Soft end stop for the piston of a 40 mm air cylinder; one sits in each end cover. 6,000 are needed a year.

- Seat: a round pocket, 2 mm deep, 33.8 mm across at its floor and 33 mm near its mouth. The bumper must go in by hand and stay without glue.
- A 25 mm rod slides through the front one and must not rub.
- The piston side meets it with a flat face, at least from 25.6 to 36 mm across, and must stop 1 mm short of the cover.
- Blow: up to 2.6 kN at the end of a stroke, then 1,257 N at rest.
- Air must reach the whole face of the resting piston, or it starts weakly.
- Greased air space, -20 to +70 °C.

Nitrile stands the grease, and 90 Shore A keeps the ring from flattening under the steady push. It is pressed in a mould.

The ring is 3 mm thick: 2 mm in the pocket and 1 mm proud. Its side widens from 33 mm to 33.8 mm at the foot, so it snaps into the pocket and holds. As the foot is the widest place, the mould parts there and has no undercut. The 26.5 mm bore clears the rod by 0.75 mm all round.

Four notches, 4 mm wide and as deep as the proud part, let air pass under the piston. They leave about 250 mm² of face. The hardest blow then presses with some 10 MPa and the resting piston with 5, which is high for rubber, so its life has to be tested. Both covers take the same piece.

The model, in FreeCAD:

```python
"""Bumper. z = 0 is the foot, and the piston meets the other face."""

import FreeCAD as App
import Part
from FreeCAD import Vector

EDGE = 0.3  # broken edge of the pocket's mouth; the bumper's taper ends just below it
BUMPER_D, BUMPER_FOOT_D, BUMPER_BORE, BUMPER_T, BUMPER_SUNK = 33, 33.8, 26.5, 3, 2
BUMPER_NOTCHES, BUMPER_NOTCH_W = 4, 4
BUMPER_PROUD = BUMPER_T - BUMPER_SUNK


def half_section(*corners):
    """A turned outline from (diameter, z) corners, to be revolved about z."""
    points = [Vector(d / 2, 0, z) for d, z in corners]
    return Part.Face(Part.makePolygon(points + points[:1]))


section = half_section((BUMPER_BORE, 0), (BUMPER_FOOT_D, 0), (BUMPER_D, BUMPER_SUNK - EDGE),
                       (BUMPER_D, BUMPER_T), (BUMPER_BORE, BUMPER_T))
bumper = section.revolve(Vector(0, 0, 0), Vector(0, 0, 1), 360)

notch = Part.makeBox(BUMPER_D / 2, BUMPER_NOTCH_W, BUMPER_PROUD,
                     Vector(BUMPER_D / 4, -BUMPER_NOTCH_W / 2, BUMPER_SUNK))
for i in range(BUMPER_NOTCHES):
    bumper = bumper.cut(notch.rotated(Vector(0, 0, 0), Vector(0, 0, 1), i * 360 / BUMPER_NOTCHES))

result = bumper.removeSplitter()
Part.show(result)
```
